The mast of an exercise machine lifts off its frame for packing. This part joins the two. Datum: the plane where the tubes meet end to end.

- Below the datum: the frame's upright tube, 47.6 mm outside, 43.6 mm bore. The part stays in it for good.
- Above: the mast, 47.6 mm outside, 44.6 mm bore. It must come off with a hand tool worked from outside.
- Moments at the joint: 230 N·m fore and aft and 140 N·m sideways, both reversing, with no rattle.
- A 4 mm brake cable and a 2.5 mm lead with a 6 mm plug pass through the middle.
- A cable coupler hangs inside the mast from 100 mm above the datum.
- Indoor use. 20,000 a year.

The joint has to carry 270 N·m with both moments together and leave its middle open. I turn it from thick S235 tube with a 28.6 mm bore. At the datum the section modulus is about 6,400 mm³, so the stress is 42 MPa. At the lowest screw holes it is about 50 MPa.

The lower 50 mm is 43.2 mm across and is welded into the frame. The upper 90 mm is 44.1 mm, half a millimetre under the mast's bore, and ends 10 mm below the coupler. The step between them is wider than the frame tube's bore, so it sets the depth before welding. A 1.5 mm chamfer leads the mast on.

Six tapped M8 holes take screws from outside: two pairs fore and aft, at 25 and 67 mm, and one pair at the sides, at 43 mm. Opposed screws pull out the play in both directions. The wall of 7.8 mm gives each about six turns of thread.

The part in CadQuery (millimetres):

```python
"""Spigot."""

import cadquery as cq

INCH = 25.4
TUBE_D = 1.875 * INCH
SPIGOT_LOW_D, SPIGOT_D, SPIGOT_BORE, SPIGOT_IN, SPIGOT_OUT = 43.2, 44.1, 1.125 * INCH, 50, 90
MAST_SCREWS = {"YZ": [(0, 25), (0, 67)], "XZ": [(0, 43)]}

spigot = (
    cq.Workplane("XY")
    .circle(SPIGOT_LOW_D / 2)
    .extrude(-SPIGOT_IN)
    .union(cq.Workplane("XY").circle(SPIGOT_D / 2).extrude(SPIGOT_OUT))
    .faces(">Z")
    .chamfer(1.5)
    .faces(">Z")
    .workplane()
    .hole(SPIGOT_BORE)
)

for plane, points in MAST_SCREWS.items():
    spigot = spigot.cut(
        cq.Workplane(plane).pushPoints(points).circle(8 / 2).extrude(TUBE_D, both=True)  # M8
    )

result = spigot
```
